Dust and stray edge light must be kept from a small display that is viewed through a window above it. Measured from the centre of its 23.4 mm lit square, the display's flat front glass is 26.16 mm square; a tray rim level with it runs out to x = ±14.1 and to y = -14.1, and behind the glass lies a driver ledge, 0.4 mm lower, back to y = 16.14. The housing's pressing face, 26.7 mm square outside with a 23.6 mm window, stands 0.65 mm above the glass and can sink another 0.1 mm when someone pushes on the product; housing walls stand at x = ±14.2, and bosses at y = 16.35. The seal has to absorb the height tolerances of the parts below it, stay in place while they are inserted from underneath, and serve in dry rooms, 20,000 a year.

Soft black foam seals and blocks light at once, and yields without loading the glass hard. At 1 mm thick it is squeezed 0.35 mm in the 0.65 mm gap, and 0.45 mm when the housing is pushed down. That travel absorbs the height tolerances; a thin, stiff sheet would either leave a gap or press on the display.

The opening is 24 mm square, 0.3 mm clear of the lit area on each side. It lies outside the 23.6 mm window, so the foam's edge stays hidden. This leaves 1.08 mm of foam on the glass border all round, under the pressing face.

The outline, 27.8 x 29.7 mm, reaches past the glass onto the tray's rim and back over most of the driver ledge, and clears the walls by 0.3 mm. Adhesive on the underside holds it while the parts go in. Being flat, it is cut on a steel-rule die.

CAD program (OpenSCAD, mm):

```openscad
// Light gasket.

$fn = 96;

LIT = 23.4;
GASKET_T = 1;
GASKET_W = 27.8;
GASKET_D = 29.7;
GASKET_R = 1;
GASKET_Y = (GASKET_D - GASKET_W) / 2;
GASKET_HOLE = LIT + 0.6;
GASKET_HOLE_R = 0.5;

module rounded_rectangle(w, d, r) {
    offset(r) square([w - 2 * r, d - 2 * r], center = true);
}

linear_extrude(GASKET_T)
    difference() {
        translate([0, GASKET_Y]) rounded_rectangle(GASKET_W, GASKET_D, GASKET_R);
        rounded_rectangle(GASKET_HOLE, GASKET_HOLE, GASKET_HOLE_R);
    }
```
